- Spins a mower's three swinging blades at 2,500 rpm, close over the grass.
- Datum: the blades' underside on the spindle axis, z up.
- Blades: 36 × 18 × 0.6 mm, pivots at 74 mm radius, at 0°, 120° and 240°. Each reaches 25.5 mm past its pivot and must turn freely all round.
- Pivot screws: M4 with a 1 mm shoulder, in brass inserts 5 mm across and 6 mm long.
- Hub: flat face at z 17, pilot 16 mm, three M4 threads on a 27 mm circle at −28°, 92° and 212°, for pan heads 3.1 mm high.
- Guard: its underside is at z 20 from 43 mm radius outward.
- Loads: 14 N outward at each pivot, 0.3 N m, stones.
- Yearly need: 30,000.

The disc is dished. In the middle its underside is at z 14, so the hub screws' heads stay 10.9 mm above the cut. Outside 60 mm radius it drops to z 6, which keeps the blade bosses short and widens the gap to the guard.

PA6-GF30 takes knocks from stones, and moulding gives the dish, bosses and ribs in one shot. The wall is 3 mm at the hub and 2.6 mm outside, on a radius of 82.5 mm.

Each insert sits in an 11 mm boss that ends at z 1, where the screw's shoulder seats. The blade then has 0.4 mm of free height. Its 14 N acts about 7 mm below the disc's wall and bends the boss with 0.1 N m, so ribs and a curved ridge brace it. They end at z 2 or higher, clear of the blade in every position.

The inserts are pressed hot into 4.6 mm holes, which gives the knurls 0.2 mm a side and still lets the M4 thread pass. In holes of 5 mm, the inserts' own size, the knurls would have nothing to bite and a blade could fly off with its screw.

The model, in FreeCAD:

```python
"""Cutting disc. z = 0 is the blades' underside."""

import math
import FreeCAD as App
import Part
from FreeCAD import Vector

SIDES = (1, -1)
RIB_DRAFT = 0.5
DISC_R = 82.5
DISC_RIM_Z, DISC_TOP_Z, DISC_CONE = 6, 14, (28.5, 60)  # undersides over the blades; radii of the cone
BLADES = 3
BLADE_R = 74
SEAT_Z = 1
HUB_PCD, HUB_TURN, HUB_PILOT = 27, -28, 16
ORIGIN, Z_AXIS = Vector(0, 0, 0), Vector(0, 0, 1)


def tan(degrees):
    return math.tan(math.radians(degrees))


def polar(r, degrees):
    return r * math.cos(math.radians(degrees)), r * math.sin(math.radians(degrees))


HUB_HOLES = [polar(HUB_PCD / 2, 360 / BLADES * k + HUB_TURN) for k in range(BLADES)]


def polygon(points):
    return Part.makePolygon(points + points[:1])


def oblong(w, l, z):
    return polygon([Vector(i * w / 2, j * l / 2, z) for i, j in ((-1, -1), (1, -1), (1, 1), (-1, 1))])


def peg(d, z0, z1, at=(0, 0), draft=RIB_DRAFT):
    """A boss or a core pin: d across at z0, narrowing to z1."""
    ends = [(z0, d / 2), (z1, d / 2 - abs(z1 - z0) * tan(draft))]
    (low, r_low), (high, r_high) = sorted(ends)
    return Part.makeCone(r_low, r_high, high - low, Vector(at[0], at[1], low))


def bore(d, z0, z1, at=(0, 0)):
    return Part.makeCylinder(d / 2, z1 - z0, Vector(at[0], at[1], z0))


def ring(outer, inner, z0, z1, at=(0, 0), draft=RIB_DRAFT):
    """A round wall that thins from z0 to z1."""
    return peg(outer, z0, z1, at, draft).cut(peg(inner, z0, z1, at, -draft))


def rib(a, b, z0, z1, t, draft=RIB_DRAFT):
    """A straight wall from a to b, t thick at z0."""
    way = Vector(b[0] - a[0], b[1] - a[1], 0)
    inset = abs(z1 - z0) * tan(draft)
    wall = Part.makeLoft([oblong(way.Length, t, z0), oblong(way.Length - 2 * inset, t - 2 * inset, z1)], True, True)
    turned = wall.rotated(ORIGIN, Z_AXIS, math.degrees(math.atan2(way.y, way.x)))
    return turned.translated(Vector((a[0] + b[0]) / 2, (a[1] + b[1]) / 2, 0))


def spoke(corners, t, draft=RIB_DRAFT):
    """A rib in the XZ plane through corners (x, z): t thick at the first corner's height, thinner away from it."""
    sides = [polygon([Vector(x, s * (t / 2 - abs(z - corners[0][1]) * tan(draft)), z) for x, z in corners]) for s in SIDES]
    return Part.makeLoft(sides, True, True)


DISC_T = 3

rim, top, (inner, outer), t = DISC_RIM_Z, DISC_TOP_Z, DISC_CONE, DISC_T
section = [(HUB_PILOT / 2 + 0.1, top), (inner, top), (outer, rim), (DISC_R - 1.6, rim), (DISC_R - 1.4, rim - 0.6), (DISC_R, rim - 0.6),
           (DISC_R - 0.2, rim + t - 0.4), (outer + 0.3, rim + t - 0.4), (inner + 0.4, top + t), (HUB_PILOT / 2 + 0.1, top + t)]
disc = Part.Face(polygon([Vector(x, 0, z) for x, z in section])).revolve(ORIGIN, Z_AXIS, 360)

# each blade's seat: a boss for the insert, a curved ridge, and ribs
ridge = ring(75, 71.8, rim + 1, SEAT_Z + 1, (98.7, 0)).common(peg(2 * DISC_R - 1.2, rim + 1, 0))
ramp = spoke([(3, rim + 1), (40, rim + 1), (27, SEAT_Z + 1.2), (3, SEAT_Z + 1.2)], 1.8)
ramps = [ramp.rotated(ORIGIN, Z_AXIS, s * 105).translated(Vector(BLADE_R, 0, 0)) for s in SIDES]
webs = [rib((64, y), (80.4, y), rim + 1, SEAT_Z + 1.4, 1.6) for y in (-11, 11)]
seat = ridge.multiFuse(ramps + webs + [peg(11, rim + 1, SEAT_Z, (BLADE_R, 0))])
disc = disc.multiFuse([seat.rotated(ORIGIN, Z_AXIS, 360 / BLADES * k) for k in range(BLADES)]).removeSplitter()

for k in range(BLADES):
    disc = disc.cut(bore(4.6, 0, rim + t, polar(BLADE_R, 360 / BLADES * k)))  # 0.4 under the insert's size, for its knurls to bite
for at in HUB_HOLES:
    disc = disc.cut(bore(4.4, top - 1, top + t + 1, at))

result = disc
Part.show(result)
```
